This ring surrounds an air turbine and spaces its two flat thrust housings, 100 a year. From its rear face, the 420 steel wheel is 48 mm across and 6.976 mm thick, with blades between 40 and 48 mm diameter at z 3.8 to 6.8, turns anticlockwise seen from the front at 70,000 rpm, and needs a 0.012 mm air film on each side. On a 29 mm radius, drive air at 6 bar and 40 °C arrives from behind by a 5 mm hole at 322° and brake air by 3 mm at 220°; shaping air (5 mm, 248°), bearing air (3 mm, 285°), exhausts (7 mm, 105° and 128°), M4 screws (30°, 150°, 270°) and M3 screws (60°, 180°, 300°) pass through, as do 3 mm dowels at 31.5 mm radius, 45° and 204°, all inside a 70 mm bore.

Thickness is the critical size: 7 mm less the wheel's 6.976 leaves the two 12 µm films. The faces are therefore ground, the second to a 3 µm band. Stainless 303 grinds flat, and with 20 K of warming it grows only about 1 µm more than the steel wheel.

The ring is turned to 69.9 mm outside and 48.5 mm inside, leaving 0.25 mm round the wheel. Drive air enters an arc-shaped chamber, 6 mm wide and 4.5 mm deep, milled in the front face. It ends 2.8 mm short of the nearest screw hole.

Three nozzles leave the chamber 26° apart. Each is an open slot, 1.5 mm wide and 2 mm deep, which the flat housing closes; a slot can be milled where a slanting hole would be hard to drill. They aim along a tangent at 21.5 mm radius, into the blades. Together their 9 mm² pass about 13 g/s. One slot from the brake hole points the other way.

CAD program (OpenSCAD, mm):

```openscad
// Nozzle ring. Its ground thickness sets the rotor's end play.

$fn = 96;
eps = 0.01;

PLAY = 0.1;  // pilots and spigots, off the shaft
SMALL_EDGE = 0.3;
CLEAR_3 = 3.4;
CLEAR_4 = 4.5;
DOWEL_SLIP = 3.05;
PORT_R = 29;  // circle of the spindle's air ports and screws
// angle, bore
DRIVE = [322, 5];
SHAPING = [248, 5];
BEARING = [285, 3];
BRAKE = [220, 3];
EXHAUSTS = [105, 128];
EXHAUST_D = 7;
MOUNT_FIRST = 30;
CLOSE_FIRST = 60;
DOWEL_R = 31.5;
DOWEL_ANGLES = [45, 204];
SPINDLE_D = 70;
RING_T = 7;
RING_BORE = 48.5;
CHAMBER_W = 6;
CHAMBER_DEPTH = 4.5;
NOZZLES = 3;
NOZZLE_STEP = 26;
NOZZLE_W = 1.5;
NOZZLE_DEPTH = 2;
NOZZLE_AIM = 21.5;

outside = SPINDLE_D - PLAY;

function polar(r, angle) = r * [cos(angle), sin(angle)];

module holes_at(r, angles, d) {
    for (angle = angles)
        translate(polar(r, angle)) circle(d = d);
}

// What passes straight through a plate of the spindle: screws, dowels, exhaust and the ports named.
module stack_holes(ports) {
    holes_at(PORT_R, [for (k = [0:2]) MOUNT_FIRST + k * 120], CLEAR_4);
    holes_at(PORT_R, [for (k = [0:2]) CLOSE_FIRST + k * 120], CLEAR_3);
    holes_at(DOWEL_R, DOWEL_ANGLES, DOWEL_SLIP);
    holes_at(PORT_R, EXHAUSTS, EXHAUST_D);
    for (port = ports)
        holes_at(PORT_R, [port[0]], port[1]);
}

// A nozzle from its chamber into the bore: way is 1 with the turning, -1 against it.
module nozzle(angle, way) {
    swing = acos(NOZZLE_AIM / PORT_R);
    hull() {
        translate(polar(PORT_R, angle)) circle(d = NOZZLE_W);
        translate(polar(NOZZLE_AIM, angle + way * swing)) circle(d = NOZZLE_W);
    }
}

module air_chamber() {
    first = DRIVE[0];
    span = (NOZZLES - 1) * NOZZLE_STEP;
    last = first + span;
    steps = 48;
    r = CHAMBER_W / 2;
    polygon(concat(
        [for (i = [1:steps - 1]) polar(PORT_R + r, first + span * i / steps)],
        [for (i = [0:steps]) polar(PORT_R, last) + polar(r, last + 180 * i / steps)],
        [for (i = [1:steps - 1]) polar(PORT_R - r, last - span * i / steps)],
        [for (i = [0:steps]) polar(PORT_R, first) + polar(r, first + 180 + 180 * i / steps)]
    ));
}

module blank() {
    rotate_extrude($fn = 192)
        polygon([
            [RING_BORE / 2, 0],
            [outside / 2 - SMALL_EDGE, 0],
            [outside / 2, SMALL_EDGE],
            [outside / 2, RING_T - SMALL_EDGE],
            [outside / 2 - SMALL_EDGE, RING_T],
            [RING_BORE / 2, RING_T]
        ]);
}

difference() {
    blank();

    translate([0, 0, -eps])
        linear_extrude(RING_T + 2 * eps)
            stack_holes([DRIVE, SHAPING, BEARING, BRAKE]);

    translate([0, 0, RING_T - CHAMBER_DEPTH])
        linear_extrude(CHAMBER_DEPTH + eps)
            air_chamber();

    translate([0, 0, RING_T - NOZZLE_DEPTH])
        linear_extrude(NOZZLE_DEPTH + eps) {
            for (k = [0:NOZZLES - 1])
                nozzle(DRIVE[0] + k * NOZZLE_STEP, 1);
            nozzle(BRAKE[0], -1);
        }
}
```
